- End cap and ground contact of a drone's landing skid.
- Datum: the end of the skid tube, 16 mm outside. The tube is free of other parts for 119 mm from there.
- Other fittings on the skid reach 10.3 mm below its axis. They should clear flat ground by 3 to 4 mm before any weight is on the skid.
- Load: about 47 N at rest and 250 N in a hard landing, after which those fittings touch down too.
- It must not slip on wet concrete or creep off the tube, and must come off by hand when worn.
- Sun, rain, mud and grit.
- 1,600 a year.

Ground clearance sets the diameter: 28 mm puts the unloaded skid's axis 14 mm up and the fittings 3.7 mm clear. Rubber gives the grip and takes the edge off each touchdown. EPDM stands sun and rain.

The cap is 50 mm long and reaches 39 mm onto the tube. Its bore is 15.2 mm, so it stretches by 0.8 mm and holds by friction alone; a worn cap pulls off. Past the tube's end the bore steps down to 11.2 mm, and that step is the stop. The end is closed by 6 mm of rubber, with its rim rounded to 6 mm so that it rides over stones.

Toward the mouth the outside tapers to 21 mm over 20 mm, which leaves only a low lip to catch. Two shallow grooves ring the thick part. It is pressed round a core in a mould that parts along the axis, and the rubber's give lets the core out.

The part in FreeCAD (millimetres):

```python
"""Skid cap. Along z from its mouth."""

import FreeCAD as App
import Part
from FreeCAD import Vector

SKID_L = 380
LEG_D = 16
CAP, CAP_D, CAP_NECK_D, CAP_CONE, CAP_GROOVES, CAP_GRIP = (151, 201), 28, 21, 171, (178, 189), 0.8

CAP_DEPTH = SKID_L / 2 - CAP[0]

length, bore = CAP[1] - CAP[0], LEG_D - CAP_GRIP
cone_length = CAP_CONE - CAP[0]

cap = Part.makeCone(CAP_NECK_D / 2, CAP_D / 2, cone_length)
cap = cap.fuse(Part.makeCylinder(CAP_D / 2, length - cone_length, Vector(0, 0, cone_length))).removeSplitter()
cap = cap.makeFillet(6, [e for e in cap.Edges if abs(e.CenterOfMass.z - length) < 0.01])

for x in CAP_GROOVES:
    cap = cap.cut(Part.makeTorus(CAP_D / 2 + 0.2, 1, Vector(0, 0, x - CAP[0])))
cap = cap.cut(Part.makeCylinder(bore / 2, CAP_DEPTH))
cap = cap.cut(Part.makeCylinder((bore - 4) / 2, length - 6))

result = cap
Part.show(result)
```
